- Turns a motor's rotation into the 138 mm travel of a plate carrier in a bench washer.
- Datum: pinion axis, with the carrier at the front end of its travel. It moves rearward from there.
- Pinion below the rack: brass, module 1, 18 teeth, 20 degrees, 8 mm wide.
- Driver, which pulls the carrier: flat underside 20 mm above the axis, plain M3 holes 19 and 29 mm behind it.
- Fixed guide over the pinion: slot 8.3 mm wide, roof 20.3 mm above the axis.
- Light barrier 30 mm ahead of the axis, open from 7 to 21 mm above it. The beam must be blocked at the front and free in the last 25 mm of rearward travel.
- Housing wall 144 mm ahead of the axis.
- Pull: 0.26 N m / 9 mm = 29 N.
- Dry space, no greasing. 1,000 a year.

The 138 mm of travel takes 138 / 3.14 = 44 tooth pitches. The rack has 48 gaps, so the pinion stays in full mesh at both ends. It is sawn from acetal bar and its teeth are milled with a form cutter. Acetal runs on the brass pinion without grease.

The bar is 8 mm wide, like the pinion, and 12 mm high, which fills the space between the teeth and the driver. With 29 N at the tip of one tooth, 29 x 2.25 = 65 N mm on a root 2.4 mm thick and 8 mm wide gives about 8 MPa, little for acetal.

The front end lies 143 mm ahead of the pinion axis. It clears the wall by 1 mm and passes the light barrier after 143 - 30 = 113 mm, so the plain end of the bar serves as the flag. At the rear, beyond the teeth, two M3 threads run through the full height for the driver's screws.

The part in build123d (millimetres):

```python
"""Rack. About its pitch line over the pinion, teeth down."""

from math import pi, radians, tan
from build123d import *

Z = Vector(0, 0, 1)
CUT = Mode.SUBTRACT
MODULE = 1
PINION_Y = 216
RACK_W = 8
RACK_H = 12
RACK_GAPS = range(-2, 46)
DRIVER_Y = 192
DRIVER_L = 28
STROKE = 138


def block(xs, ys, zs, mode=Mode.ADD):
    add(Solid.make_box(xs[1] - xs[0], ys[1] - ys[0], zs[1] - zs[0], Plane((xs[0], ys[0], zs[0]))), mode=mode)


def rods(d, starts, way, length, mode=Mode.ADD):
    add([Solid.make_cylinder(d / 2, length, Plane(start, z_dir=way)) for start in starts], mode=mode)


def holes(d, starts, way, length):
    rods(d, starts, way, length, CUT)


def about(middle, size):
    return middle - size / 2, middle + size / 2


m, slope, rear = MODULE, tan(radians(20)), DRIVER_Y - DRIVER_L / 2 - PINION_Y
with BuildPart() as rack:
    block(about(0, RACK_W), (rear, STROKE + 5), (-m, RACK_H - m))
    with BuildSketch(Plane.YZ), Locations([(k * pi * m, 0) for k in RACK_GAPS]):
        Polygon(*[(side * (pi * m / 4 + 0.025 - z * slope), z) for side, z in ((-1, -m), (1, -m), (1, 1.25 * m), (-1, 1.25 * m))], align=None)
    extrude(amount=RACK_W, both=True, mode=CUT)
    holes(3, [(0, DRIVER_Y - PINION_Y + y, -m) for y in (-5, 5)], Z, RACK_H)

result = rack.part
```
